- 4,800 a year of one piece, which hangs a robot's bumper plates under its base plate.
- Datum: the underside of the base plate, which has an M5 thread at each place.
- In twelve places a plate 4 mm thick must slide sideways, 4 mm and back, with its top 11 to 12 mm below the datum. Its slots are 8.5 or 10.5 wide.
- In four places a plate 5 mm thick, with a hole of 8.3, must be held fast, with its top 11 mm below.
- From below come a washer 15 across, 2 thick, and an M5 x 25 screw.
- Loads: a foot of 400 N on the plate; 230 N sideways when the robot drives against a wall.
- Floor water and disinfectant reach it.

One piece has to let a 4 mm plate slide and clamp a 5 mm plate. A spigot 4.7 mm long does both. It is 0.7 longer than the thin plate, so the washer closes on the spigot and the plate stays free. It is 0.3 shorter than the thick plate, so there the washer closes on the plate.

Above the spigot, a body 14 across and 11 high sets the plate's level and forms the shoulder over it. The spigot is 8 across, which leaves 1.25 mm of wall round the 5.5 bore. The screw passes through that bore into the base plate, so the guide needs no thread.

It is turned from stainless 303, which cuts freely on a bar lathe and needs no coating that the sliding plate would wear off. The spigot's tip has a 0.3 chamfer to find its slot.

The model, in build123d:

```python
"""Guide. A stepped spacer under the base plate; its spigot is a little longer than the sliding plate is thick.

z = 0 is the shoulder; the datum, the base plate's underside, is at z = 11. PLATE_Z and GUIDE_Z are their heights above the floor.
"""

from build123d import *

PLATE_Z = 90
CLEAR = {3: 3.4, 4: 4.5, 5: 5.5, 6: 6.6, 8: 9}  # clearance holes, ISO 273
END_CARRIER_T = 4
GUIDE_Z = 79
GUIDE_D = 8
GUIDE_L = END_CARRIER_T + 0.7


def turned(profile):
    """A round piece about z from its (radius, z) corners."""
    with BuildPart() as part:
        with BuildSketch(Plane.XZ):
            Polygon(*profile, align=None)
        revolve(axis=Axis.Z)
    return part.part


r, bore, top = 7, CLEAR[5] / 2, PLATE_Z - GUIDE_Z

result = turned([(bore, -GUIDE_L), (GUIDE_D / 2 - 0.3, -GUIDE_L), (GUIDE_D / 2, 0.3 - GUIDE_L), (GUIDE_D / 2, 0), (r, 0), (r, top), (bore, top)])
```
